A quadcopter's battery and action camera, 380 g together, are strapped onto this lid, which must bear 25 N in hard manoeuvres. M3 screws hold it from above on supports 30 mm over the floor: with x from the centreline and y positive aft, on the camera cage at (±14.5, -82.5) and (±14.5, -71.5), and on 5 mm standoffs at (±12, -1.5) and (±12, 55). Rotor discs pass 21.5 mm from the centreline at y = 72.5, and board screws end 1 mm below the lid's underside at (±10, -36) and (±10, -16); 1,000 a year, as light as the load allows.

The load sits between supports up to 70 mm apart, so the plate works as a shallow beam: 25 N x 70 mm / 4 = 438 N mm at midspan. I mill it from 2 mm 7075 aluminium, tumbled and anodised.

Two pockets from below thin the middle to 1 mm and leave full-thickness rims. At midspan the rims alone are 8 mm wide together, with a section modulus of 5.3 mm³, which gives 82 MPa against a yield of 503. Beside the outer slots 6.2 mm remain, and the load placed at their front end gives 91 MPa. The pockets face down, so the upper face stays free of steps.

The plate is about 32 mm wide over most of its length and swells slightly at the standoffs, which leaves metal beside their 3.2 mm holes. Lengthwise slots 3.4 mm wide, three narrow cross slots and a 12 x 9 mm window open it further.

CAD program (build123d, mm):

```python
"""Top plate; z = 0 is its underside, 30 mm over the floor."""

from build123d import *

TOP_T = 2
M3_CLEAR = 3.2
POST_X = 12
MID_POST_Y = -1.5
REAR_POST_Y = 55
CAGE_X, CAGE_T = 12, 5
CAGE_SCREW_X = CAGE_X + CAGE_T / 2
CAGE_TOP_SCREWS = (-82.5, -71.5)
PLATE_SKIN, POCKET_R = 1, 1.7  # the plate is pocketed from below, between its rim, a rib and the screws' seats
TOP_EDGE = [(17.7, -87.3, 2), (18.2, -63, 6), (16, -56, 8), (16, -8, 8), (16.8, MID_POST_Y, 12), (16, 5, 8), (16, 47, 8), (16.6, 55, 12), (16, 69.5, 3)]
TOP_SLOT_W, TOP_SLOTS = 3.4, [(3.8, -45, -3), (11.2, -25, -7), (3.8, 12, 46), (11.2, 12, 43)]  # x, from y, to y
CROSS_SLOT_W, CROSS_SLOTS = 2.2, [(-78.5, 19), (-69.5, 15), (62, 17)]  # y, length
TOP_WINDOW_Y, TOP_WINDOW = -56.5, (12, 9)
TOP_HOLE_D, TOP_HOLES = 3, [(10, -50.5), (-10, -50.5), (3.8, 2.5), (-3.8, 2.5), (0, 49)]
TOP_POCKETS = [[(11, -85), (11, -68), (15, -66), (12, -54), (12, -5)], [(12, 5.5), (12, 50), (8.5, 52), (8.5, 59)]]  # +x halves


def profile(corners, plane=Plane.XY):
    """A face from corners with radii."""
    with BuildSketch() as face:
        Polygon(*[c[:2] for c in corners], align=None)
        for x, y, radius in (c for c in corners if len(c) > 2 and c[2]):
            fillet(face.vertices().sort_by_distance((x, y, 0))[0], radius)
    flat = face.sketch.face()
    return plane * (flat if flat.normal_at().Z > 0 else -flat)


def whole(half):
    """An outline from its +x half."""
    return half + [(-x, y, r) for x, y, r in reversed(half)]


def milled(points):
    """An outline with a cutter's radius at every corner."""
    return [(x, y, POCKET_R) for x, y in points]


def pairs(points):
    return [(side * x, y) for x, y in points for side in (1, -1)]


MID_POSTS, REAR_POSTS = pairs([(POST_X, MID_POST_Y)]), pairs([(POST_X, REAR_POST_Y)])
TOP_SCREWS = pairs([(CAGE_SCREW_X, y) for y in CAGE_TOP_SCREWS]) + MID_POSTS + REAR_POSTS


def top_pockets():
    with BuildSketch() as pockets:
        add([profile(whole(milled(half))) for half in TOP_POCKETS])
    return pockets.sketch


with BuildPart() as plate:
    extrude(profile(whole(TOP_EDGE)), TOP_T)
    with BuildSketch():
        for x, start, end in TOP_SLOTS:
            with Locations(*pairs([(x, (start + end) / 2)])):
                SlotOverall(end - start, TOP_SLOT_W, rotation=90)
        for y, length in CROSS_SLOTS:
            with Locations((0, y)):
                SlotOverall(length, CROSS_SLOT_W)
        with Locations((0, TOP_WINDOW_Y)):
            RectangleRounded(*TOP_WINDOW, 1.6)
        with Locations(*TOP_HOLES):
            Circle(TOP_HOLE_D / 2)
        with Locations(*TOP_SCREWS):
            Circle(M3_CLEAR / 2)
    extrude(amount=TOP_T, mode=Mode.SUBTRACT)
    extrude(top_pockets(), TOP_T - PLATE_SKIN, mode=Mode.SUBTRACT)

result = plate.part
```
